The lower half of a drone's delivery box holds goods of 240 × 180 × 150 mm and 6.8 kg, which weigh up to 117 N in a full-power climb, outdoors and in rain. From the middle of the lid's lower edge, where the lid measures 282 × 220 mm, the tub hangs on two 3 mm hinge pins along x, centred at x = ±98, y = -113.5, z = 0, each gripped by the lid on both sides of a 12 mm gap, and on two hooks that catch M4 shoulder screws at x = ±61, y = 110, z = -19. A 5 mm foam seal under the lid has its lower face at z = 2.6 and must be squeezed, the ground lies at z = -295, and 60 are needed a year.

The goods set the inside and the lid sets the plan. The walls are 2 mm thick and stand 3 mm inside the lid's edge. The tub is about 185 mm deep inside, with an opening of 266 × 204 mm.

The rim turns inward to a flat 5 mm wide at z = 4, which squeezes the foam by 1.4 mm and stiffens the mouth.

The load leaves through two hinges and two hooks, about 29 N each when the goods lie in the middle. Two hollow ribs, 24 mm wide, run down the front, under the floor and up the back, in line with the hinges. Near the top they are solid, where the hinge knuckles grow out of them. The knuckles are 11.4 mm wide, with 3.25 mm holes that turn freely on the pins.

Bosses 13 mm across inside the rear wall hold brass inserts for the hooks' screws. The walls also have a raised panel and a wider foot.

At 60 a year a mould this large isn't worth its price, so the tub is powder-printed in PA12 and painted.

The part in build123d (millimetres):

```python
"""Case tub."""

from functools import cache
from math import radians, sin
from build123d import *

insert_d, insert_length = 5, 6  # heat-set inserts M4
lid_size = (282, 220)
tub_step = 3
tub_depth = 184
case_t = 2
lid_edge = 39
lid_crest = 50
tub_heel = 28
case_round = 17
band_x = 98
band_w = 24
band_face = 117
panel_z = (-92, -37)
shoe_z = -131
hinge_y = 3.5 - band_face
hinge_r = 3.5
hinge_pin_d = 3
rim_z = 4
hook_length = 34
hook_r = 8
hook_z = 15
hook_y = lid_size[1] / 2 + 0.5
hook_swing = 30
stud_play = 0.25
hook_x = band_x - band_w / 2 - hook_r - hook_length * sin(radians(hook_swing))


def block(x, y, z):
    """A box between two values on each axis."""
    return Solid.make_box(x[1] - x[0], y[1] - y[0], z[1] - z[0], Plane((x[0], y[0], z[0])))


def rod(d, start, end):
    start, end = Vector(start), Vector(end)
    return Solid.make_cylinder(d / 2, (end - start).length, Plane(start, z_dir=end - start))


lid_w, lid_l = lid_size[0] / 2, lid_size[1] / 2
far = 200  # beyond the case


def case_face(grow):
    """The lid's plan, grown or shrunk."""
    with BuildSketch() as face:
        RectangleRounded(2 * (lid_w + grow), 2 * (lid_l + grow), case_round + grow)
    return face.sketch


@cache
def tub_body(grow):
    with BuildPart() as body:
        with BuildSketch(Plane.XZ):
            RectangleRounded(2 * (lid_w + grow), 2 * (tub_depth + grow), tub_heel + grow)
        extrude(amount=lid_l + grow, both=True)
        fillet(body.faces().filter_by(Plane.XZ).edges(), case_round + grow)
        split(bisect_by=Plane.XY.offset(rim_z), keep=Keep.BOTTOM)
    return body.part


def bands(inset, z0, z1):
    """The two ribs that run round the case, between two heights."""
    y, bottom = band_face - inset, inset - tub_depth - 4
    with BuildPart() as ribs:
        with BuildSketch(Plane.YZ.offset(band_x - band_w / 2 + inset)) as side:
            with BuildLine():
                Polyline((-y, lid_edge + 3 - inset), (-y, bottom), (y, bottom), (y, lid_edge + 3 - inset))
                ThreePointArc((y, lid_edge + 3 - inset), (0, lid_crest + 5 - inset), (-y, lid_edge + 3 - inset))
            make_face()
            fillet(side.vertices(), 15 - inset)
        extrude(amount=band_w - 2 * inset)
        chamfer(ribs.faces().filter_by(Plane.YZ).edges(), 1.5)
        mirror(about=Plane.YZ)
        add(block((-far, far), (-far, far), (z0, z1)), mode=Mode.INTERSECT)
    return ribs.part


def knuckles(strips, z):
    """Hinge knuckles in the front ribs: (the knuckles, the room that they need in the other half)."""
    spans = [(x + a, x + b) for x in (band_x, -band_x) for a, b in strips]
    return ([rod(2 * hinge_r, (a, hinge_y, 0), (b, hinge_y, 0)) for a, b in spans],
            [block((a - 0.3, b + 0.3), (-far, hinge_y + hinge_r + 0.3), z) for a, b in spans])


tub_knuckles = knuckles([(-5.7, 5.7)], (-1, hinge_r + 0.3))
lid_knuckles = knuckles([(-band_w / 2, -6), (6, band_w / 2)], (-hinge_r - 0.3, 1))
hinge_holes = lambda d: [rod(d, (x - band_w / 2, hinge_y, 0), (x + band_w / 2, hinge_y, 0)) for x in (band_x, -band_x)]


def hook_seats(z, face):
    """Bosses in the rear wall for the shoulder screws of the hooks: (bosses, holes)."""
    return ([rod(13, (x, face - 9, z), (x, face, z)) for x in (hook_x, -hook_x)],
            [rod(insert_d, (x, face - insert_length, z), (x, face, z)) for x in (hook_x, -hook_x)])


with BuildPart() as tub:
    for inset, mode in ((0, Mode.ADD), (case_t, Mode.SUBTRACT)):
        with BuildPart(mode=mode):
            add(tub_body(-tub_step - inset) & block((-far, far), (-far, far), (-far, rim_z - inset)))
            add(tub_body(-0.5 - inset) & block((-far, far), (-far, far), (-far, shoe_z - inset)))
            add(tub_body(-0.5 - inset) & block((-band_x, band_x), (-far, far), (panel_z[0] + inset, panel_z[1] - inset)))
            add(bands(inset, -far, -14 if inset else -1.3))
    with BuildSketch(Plane.XY.offset(rim_z)):
        add(case_face(-tub_step - 5))
    extrude(amount=-2 * case_t, mode=Mode.SUBTRACT)
    with BuildSketch(Plane.XY.offset(panel_z[0])):  # seam under the raised panel
        Rectangle(2 * band_x - band_w, 2 * far)
        add(case_face(-tub_step - 0.8), mode=Mode.SUBTRACT)
    extrude(amount=-2.5, mode=Mode.SUBTRACT)
    add(lid_knuckles[1], mode=Mode.SUBTRACT)
    add(tub_knuckles[0])
    add(hinge_holes(hinge_pin_d + 0.25), mode=Mode.SUBTRACT)
    bosses, holes = hook_seats(hook_z - hook_length, hook_y - stud_play)
    add(bosses)
    add(holes, mode=Mode.SUBTRACT)

result = tub.part
```
